- Datum: screw axis; the drive block's outer face.
- Role: carries a servo motor beside a ball screw axis and lets its belt be tensioned, 1.5 mm each way.
- Drive block: M5 threads at ±22 mm across and ±21 mm up. It reaches 40 mm across from the screw axis, and the base behind it 41 mm. A bearing retainer, 42 mm in diameter, stands 7.6 mm out with its screws.
- Motor, on the block's side of the plate, 85 mm across: pilot 50 mm, clearance holes for four M5 x 16 screws on a 70 mm circle, flange 6.5 mm thick, body 60 mm square.
- Belt cover, on the other side: rim 146 x 62 mm, reaching 30.5 mm beyond each axis. Its M4 threads are 48 mm across and ±25.5 mm up, and are screwed from the block's side.
- Load: belt pull of 120 N at peak torque, plus tension.
- 2,000 a year, indoors.

The plate sets the distance between two shafts and keeps them parallel, so it is milled from 6061 and faced on both sides.

It is 10 mm thick, which sinks the retainer and its screws and gives the motor's M5 screws 9.5 mm of thread. The outline matches the cover's rim.

For tensioning, the four block screws pass through slots with 3 mm of travel. Washers sit in recesses 6.5 mm deep, with 3.5 mm of plate beneath. The opening round the retainer is stretched by the same 3 mm: 43 mm high and 46 mm wide.

The motor's pilot sits in a 50 mm through bore. The two cover holes lie in the gap between block and motor, where a key reaches them from behind. They are counterbored to 8 mm, leaving 5.5 mm under the heads.

The model, in FreeCAD:

```python
"""Motor plate.

The screw axis runs along x at y = 0, z = 41. The belt cover's side is x = 0;
the face on the drive block is x = 10.
"""

from math import pi, sin

import FreeCAD as App
import Part
from FreeCAD import Vector

AXIS_Z = 41
CLEAR = {3: 3.4, 4: 4.5, 5: 5.5}
BLOCK_BORE = 8
RETAINER_D = 42
PLATE_T = 10
BOX_H = 62
BOX_END = 30.5
BOX_CHAMFER = 2
MOTOR_Y = 85
PILOT_D = 50
MOTOR_CIRCLE = 70
BOX_W = MOTOR_Y + 2 * BOX_END
TAKE_UP = 3
PLATE_GRIP = 3.5
PLATE_BORE = 10.5
PLATE_HOLES = [(s * 22, AXIS_Z + t * 21) for s in (-1, 1) for t in (-1, 1)]
BOX_HOLES = [(48, AXIS_Z + t * 25.5) for t in (-1, 1)]
BOX_GRIP = 5.5
PLUS_X = Vector(1, 0, 0)


def square(circle, y=0):
    """Four holes at 45 degrees on a circle about a shaft."""
    a = circle / 2 * sin(pi / 4)
    return [(y + s * a, AXIS_Z + t * a) for s in (-1, 1) for t in (-1, 1)]


def slot(y, z, d, depth):
    """A slot along y, cut from x = 0, with its end centres TAKE_UP apart."""
    r = d / 2
    y0, y1 = y - TAKE_UP / 2, y + TAKE_UP / 2
    a, b = Vector(0, y0, z - r), Vector(0, y1, z - r)
    c, e = Vector(0, y1, z + r), Vector(0, y0, z + r)
    wire = Part.Wire([
        Part.LineSegment(a, b).toShape(),
        Part.Arc(b, Vector(0, y1 + r, z), c).toShape(),
        Part.LineSegment(c, e).toShape(),
        Part.Arc(e, Vector(0, y0 - r, z), a).toShape(),
    ])
    return Part.Face(wire).extrude(PLUS_X * depth)


def drill(shape, points, d, depth):
    """Round holes going down from the face at x = PLATE_T."""
    return shape.cut([
        Part.makeCylinder(d / 2, depth, Vector(PLATE_T - depth, y, z), PLUS_X)
        for y, z in points
    ])


AXIS = [(0, AXIS_Z)]
MOTOR_HOLES = square(MOTOR_CIRCLE, MOTOR_Y)

y0, y1 = MOTOR_Y / 2 - BOX_W / 2, MOTOR_Y / 2 + BOX_W / 2
z0, z1 = AXIS_Z - BOX_H / 2, AXIS_Z + BOX_H / 2
c = BOX_CHAMFER
outline = Part.makePolygon([
    Vector(0, y0 + c, z0),
    Vector(0, y1 - c, z0),
    Vector(0, y1, z0 + c),
    Vector(0, y1, z1 - c),
    Vector(0, y1 - c, z1),
    Vector(0, y0 + c, z1),
    Vector(0, y0, z1 - c),
    Vector(0, y0, z0 + c),
    Vector(0, y0 + c, z0),
])
plate = Part.Face(outline).extrude(PLUS_X * PLATE_T)

plate = plate.cut([slot(y, z, RETAINER_D + 1, PLATE_T) for y, z in AXIS])
plate = plate.cut([slot(y, z, CLEAR[5], PLATE_T) for y, z in PLATE_HOLES])
plate = plate.cut([slot(y, z, PLATE_BORE, PLATE_T - PLATE_GRIP) for y, z in PLATE_HOLES])

plate = drill(plate, [(MOTOR_Y, AXIS_Z)], PILOT_D, PLATE_T)  # bore for the motor's pilot
plate = drill(plate, MOTOR_HOLES, 5, PLATE_T)
plate = drill(plate, BOX_HOLES, CLEAR[4], PLATE_T)
plate = drill(plate, BOX_HOLES, BLOCK_BORE, PLATE_T - BOX_GRIP)

result = plate.removeSplitter()
Part.show(result)
```
